Each flank of a welding robot's wrist housing carries a toothed belt that must be shut off from spatter. Datum: the wrist's bend axis on the flat flank; distances run back along the arm, heights out from the flank.

- Pulleys, 26 mm across and up to 16.5 mm high: on one flank at 0 and 156 mm, on the other at 0 and 225 mm
- Round the bend axis: on one flank screw heads out to 36 mm radius, 7 mm high; on the other a plate 81 mm across, 4 mm high with its screws
- Opening to close: 130 to 285 mm back, 54 mm wide; motor plates 77 mm wide end 247 mm back
- M4 threads at 45, 115 and 262 mm back, 37 mm to each side
- Flank's end is round, 50 mm radius
- Height limit 28 mm, as the wrist enters fixtures
- A 1 mm rubber gasket lies under the rim
- Removed for belt changes; 800 a year, two per robot

One cover for both flanks halves the patterns. Its outline is therefore symmetrical about the arm's centre line, and it has room for all three pulley positions.

It is sand cast in A356 over one core: a metal cover stands the spatter, and 800 a year doesn't pay for a die. The side walls are about 4 mm, with 3° of draft at the rim. Above that the flanks slope in to a raised panel, 20 mm above the flank.

The cast inside is not exact enough near the pulleys. Three 32 mm recesses are therefore milled to 17.3 mm height, which leaves 0.8 mm of air and 2.7 mm of metal.

The rim is faced at 0.8 mm, so the gasket is squeezed by a fifth. Six inner lugs carry the M4 screws. Their 8 mm counterbores reach down to 5 mm above the flank, so the heads stay 11 mm below the panel.

The model, in CadQuery:

```python
"""Fork cover; the fork is the wrist housing. x runs forward along the arm, with the bend axis at x = 1050. y runs out from the arm's middle, with the flank at y = 50."""

import math
import cadquery as cq


def polar(radius, angle, centre=(0, 0)):
    return centre[0] + radius * math.cos(math.radians(angle)), centre[1] + radius * math.sin(math.radians(angle))


def grid(us, vs):
    return [(u, v) for u in us for v in vs]


FOREARM_LENGTH = 1050
GASKET_GAP = 0.8
HTD_3_PITCH = 3
WRIST_TEETH, J5_BELT, J6_BELT = 24, 384, 522
J5_AT = (FOREARM_LENGTH, 0)
FORK_SIDE = 50
J5_MOTOR_X, J6_MOTOR_X = (FOREARM_LENGTH - (belt - WRIST_TEETH * HTD_3_PITCH) / 2 for belt in (J5_BELT, J6_BELT))
SCREW_CLEAR, SCREW_HEAD = 4.5, 8
FORK_COVER_SCREW_XS, FORK_COVER_SCREW_Z = (788, 935, 1005), 37
FORK_COVER_SCREWS = grid(FORK_COVER_SCREW_XS, (-FORK_COVER_SCREW_Z, FORK_COVER_SCREW_Z))
FORK_COVER, FORK_COVER_TOP, FORK_COVER_SEAT = [(746, -9, 24), (800, -6, 40), (*J5_AT, 46), (800, 6, 40), (746, 9, 24)], 70, 55
FORK_RIM, FORK_PANEL = FORK_SIDE + GASKET_GAP, 15  # the raised panel stands in from the rim


def level(y):
    """A workplane at y that faces outward."""
    return cq.Workplane("top", origin=(0, y, 0))


def girdle(circles, y, inset=0):
    """The outline that runs anticlockwise round circles (u, v, radius), drawn at level y."""
    ways = [math.degrees(math.atan2(b[1] - a[1], b[0] - a[0]) - math.acos((a[2] - b[2]) / math.dist(a[:2], b[:2])))
            for a, b in zip(circles, circles[1:] + circles[:1])]
    outline = level(y)
    for i, (circle, come, go) in enumerate(zip(circles, ways[-1:] + ways, ways)):
        turn = (go - come) % 360
        start, middle, end = (polar(circle[2] - inset, come + turn * k / 2, circle) for k in range(3))
        outline = outline.lineTo(*start) if i else outline.moveTo(*start)
        outline = outline.threePointArc(middle, end)
    return outline.close()


def cylinders(d, at, start, end):
    return level(start).pushPoints(at).circle(d / 2).extrude(end - start)


# The outside
panel = (
    girdle(FORK_COVER, 64, FORK_PANEL)
    .extrude(FORK_COVER_TOP - 64, taper=10)
    .faces(">Y").edges().fillet(1)
)
cover = (
    girdle(FORK_COVER, FORK_SIDE - 2).extrude(57 - (FORK_SIDE - 2), taper=3)
    .union(girdle(FORK_COVER, 57, 1.5).extrude(FORK_COVER_TOP - 2 - 57, taper=56))
    .union(panel)
)

# The hollow, which leaves a lug round each screw
lug_outlines = (
    cq.Sketch()
    .push(grid(FORK_COVER_SCREW_XS, (-1.15 * FORK_COVER_SCREW_Z, 1.15 * FORK_COVER_SCREW_Z)))
    .rect(16, 0.7 * FORK_COVER_SCREW_Z)
    .reset()
    .vertices()
    .fillet(7)
)
lugs = (
    cq.Workplane("XZ", origin=(0, FORK_COVER_TOP, 0))
    .placeSketch(lug_outlines)
    .extrude(FORK_COVER_TOP - (FORK_SIDE - 4), taper=2)
)
hollow = (
    girdle(FORK_COVER, FORK_SIDE - 3, 4).extrude(54.5 - (FORK_SIDE - 3), taper=3)
    .union(girdle(FORK_COVER, 54.5, 5).extrude(FORK_COVER_TOP - 3.5 - 54.5, taper=55))
    .cut(lugs)
)
cover = cover.cut(hollow)

# The rim face, the screw holes and the recesses
rim_face = level(FORK_SIDE - 2.5).center(909, 0).rect(378, 96).extrude(FORK_RIM - (FORK_SIDE - 2.5))
cover = (
    cover.cut(rim_face)
    .cut(cylinders(SCREW_CLEAR, FORK_COVER_SCREWS, FORK_RIM - 0.5, 67))
    # these clear the pulleys wherever the core lay
    .cut(cylinders(32, grid((J6_MOTOR_X, J5_MOTOR_X, FOREARM_LENGTH), (0,)), 63.5, 67.3))
    .cut(cylinders(SCREW_HEAD, FORK_COVER_SCREWS, FORK_COVER_SEAT, 68.5))
)

result = cover
```
